- A bracket-like shelf on a robot, carrying a sand hopper, a mast and a clear bowl. Build quantity: one.
- Datum: the hopper's axis on the shelf's top; y rearward, in mm.
- Behind it a pine riser, 72 wide and 16 thick, leans back 12°. Its front face crosses 5 below the datum at y 39.
- Mast: 18 × 6 in section, centred at y 9, with a foot 8 × 6 × 9.5.
- Hopper: two 2.9 mm screws from below at (±20, 15). Its outlet, 15 across, hangs below the top at (0, 26), and a tube runs on from it to the rear.
- Bowl brackets: flat against vertical side faces at x ±35, two 2.2 mm screws each, at y -2.8 and 9.2, 5 below the top.
- Load: 50 N down on the hopper's front rim, at y -42.5.

The hand's 50 N acts 82 mm in front of the riser, so the joint there decides the piece. Screws into its end could work loose. I cut two tenons, each 16 mm wide, 10 mm thick and 12 mm long, and glue them into the riser. Together they bend with 50 × 82 / 533 = 7.7 MPa.

They stand apart because the outlet and its tube must pass between them. A 21 mm notch, starting at y 18, leaves that room. The shoulders are milled at 12° to lie flat on the leaning riser.

Plywood 10 mm thick is sawn to 70 mm width, then routed. The mast's mortise goes right through and is 11.2 × 6.1 mm: longer than the foot, so that the cutter's 1.5 mm corners stay clear of it. Pilot holes 9 mm deep in the edges take the bracket screws.

CAD program (build123d, mm):

```python
"""Shelf."""

from math import cos, radians, tan
from build123d import *

CUT = Mode.SUBTRACT
SIDES = (1, -1)  # left (+x), right
NOSE_RAKE = 12
BOWL_RAKE = 7
WOOD_PILOT_22 = 1.5
WOOD_CLEAR = 3.2
NOSE_AT = (0, -103, 25)
RISER_T = 16
HEAD_AT = (0, -150, 70)
SHELF_W, SHELF_T, SHELF_FRONT = 70, 10, -9
SHELF_TENON = (10.5, 26.5)
SHELF_TENON_L = 12
NOTCH_Y, NOTCH_R = 18, 8  # between the tenons, for the hopper's throat
MAST_Y = 9
MORTISE = (11.2, 6.1)
POCKET_R = 1.5
HOPPER_SCREWS = [(s * 20, 15) for s in SIDES]
BOWL_AT = (0, -145, 129)
BOWL_SKIRT = 12
BRACKET_PITCH = 12


def riser_y(z, depth):
    """The y of the riser's back (depth 0) or front at the height z."""
    return NOSE_AT[1] + (z - NOSE_AT[2]) * tan(radians(NOSE_RAKE)) - depth / cos(radians(NOSE_RAKE))


SHELF_MID = HEAD_AT[2] - SHELF_T / 2
SHELF_REAR = riser_y(SHELF_MID, RISER_T) - HEAD_AT[1]
SHELF_END = SHELF_REAR + SHELF_TENON_L
BRACKET_Y = BOWL_AT[1] + (SHELF_MID - BOWL_AT[2]) * tan(radians(BOWL_RAKE)) + BOWL_SKIRT / 2 / cos(radians(BOWL_RAKE))
BRACKET_SCREWS_Y = [BRACKET_Y + s * BRACKET_PITCH / 2 for s in SIDES]


def block(x0, x1, y0, y1, z0, z1, mode=Mode.ADD):
    with Locations(((x0 + x1) / 2, (y0 + y1) / 2, (z0 + z1) / 2)):
        Box(abs(x1 - x0), abs(y1 - y0), abs(z1 - z0), mode=mode)


def profile(points, plane=Plane.XZ):
    with BuildSketch(plane) as outline:
        Polygon(*points, align=None)
    return outline.sketch


def turned(points):
    with BuildPart() as piece:
        revolve(profile(points), Axis.Z)
    return piece.part


def drilled(d, depth, countersink=0):
    """A drilled hole from z = 0 down, with its point."""
    mouth = [(countersink / 2, 2), (countersink / 2, 0), (d / 2, (d - countersink) / 2)] if countersink else [(d / 2, 2)]
    return turned([(0, 2), *mouth, (d / 2, -depth), (0, -depth - 0.3 * d)])


PILOT_DEPTH = {"riser": 21, "bracket": 9}
SHELF_PILOTS = [Location((s * SHELF_W / 2, y - HEAD_AT[1], -SHELF_T / 2), (0, s * 90, 0)) for s in SIDES for y in BRACKET_SCREWS_Y]

bevel = SHELF_T / 2 * tan(radians(NOSE_RAKE))
with BuildPart() as shelf:
    side = [(SHELF_FRONT, 0), (SHELF_FRONT, -SHELF_T), (SHELF_REAR - bevel, -SHELF_T), (SHELF_REAR + bevel, 0)]
    extrude(profile(side, Plane.YZ), SHELF_W / 2, both=True)
    block(-SHELF_TENON[1], SHELF_TENON[1], NOTCH_Y, SHELF_END, -SHELF_T, 0)
    with BuildSketch():
        with Locations((0, MAST_Y)):
            RectangleRounded(*MORTISE, POCKET_R)
        with Locations((0, NOTCH_Y)):
            RectangleRounded(2 * SHELF_TENON[0], SHELF_END, NOTCH_R, align=(Align.CENTER, Align.MIN))
        with Locations(*HOPPER_SCREWS):
            Circle(WOOD_CLEAR / 2)
    extrude(amount=-SHELF_T, mode=CUT)
    for place in SHELF_PILOTS:
        add(drilled(WOOD_PILOT_22, PILOT_DEPTH["bracket"]).moved(place), mode=CUT)

result = shelf.part
```
